The control box of a press robot needs a removable front. The box is 510 mm long and 188 mm high outside, and has an inward-facing lip along its top and bottom edges that gives the front a flat seat. All positions here are from the lower corner at the fan's end. M4 nuts sit in the lips at 16 and 494 mm along, 10 and 178 mm up. The drive unit stands behind the front from 35 to 190 mm along and 29 to 159 mm up, and an 80 mm fan in the end wall beside it needs an air path with at least its own free area, about 3700 mm². An emergency stop button belongs at 390 mm along and a reset button at 330 mm, both 125 mm up and both of the 22 mm panel type. The front must be earthed by a wire that arrives near 460 mm along, 50 mm up. It hangs in warm workshop air; 300 are made a year.

Because the box's lips back both long edges, a flat sheet will do and no bend is needed. I cut it by laser from 1.5 mm DC01, 510 by 188 mm with 3 mm corners, and powder coat it.

For the air I use ten slanted slots, most of them in front of the drive unit, each 5 mm wide and about 90 mm long. Together they open about 4470 mm², more than the fan's 3700 mm². At 16 mm pitch some 10 mm of metal stays between them.

The two buttons get 22.5 mm holes, 60 mm apart. Four 4.5 mm holes meet the nuts, so the door comes off with four screws. A 5 mm hole takes a pressed-in earth stud, and its seat is masked before coating, since paint would insulate it. All of this is cut in the same pass, so the extra openings need no tool.

The part in CadQuery (millimetres):

```python
"""Control door, in the robot's coordinates: x runs along the box from the fan's end, z is up, and the outside faces +y.

The lower corner at the fan's end, from which the brief measures, is at x = -330, z = 110.
"""

import math
import cadquery as cq

SHEET = 1.5
CLEAR = {3: 3.4, 4: 4.5, 5: 5.5, 6: 6.6, 8: 9, 10: 11}
PANEL_HOLE = 22.5
PEDESTAL_HALF = 86
CONTROL_BOX = (-330, 180), (PEDESTAL_HALF, 286), (110, 298)
STOP_BUTTON = (60, 235)
RESET_BUTTON = (0, 235)
EARTH_STUD = (5, 12)


def front(y):
    """Sketch in x, z; extrudes toward -y."""
    return cq.Workplane("XZ", origin=(0, y, 0))


def grown(span, by):
    return span[0] - by, span[1] + by


def lid_holes(case):
    """x, z of a lid's screws."""
    return [(x, z) for x in grown(case[0], -16) for z in grown(case[2], -10)]


EARTH = (130, 160)

x, y, z = CONTROL_BOX
door = (
    front(y[1] + SHEET)
    .moveTo(sum(x) / 2, sum(z) / 2)
    .rect(x[1] - x[0], z[1] - z[0])
    .extrude(SHEET)
    .edges("|Y")
    .fillet(3)
    .pushPoints([(u + 15, 205) for u in range(-270, -110, 16)])
    .slot2D(math.hypot(30, 80) + 5, 5, math.degrees(math.atan2(80, 30)))
    .cutThruAll()
    .pushPoints([STOP_BUTTON, RESET_BUTTON])
    .circle(PANEL_HOLE / 2)
    .cutThruAll()
    .pushPoints(lid_holes(CONTROL_BOX))
    .circle(CLEAR[4] / 2)
    .cutThruAll()
    .pushPoints([EARTH])
    .circle(EARTH_STUD[0] / 2)
    .cutThruAll()
)

result = door
```
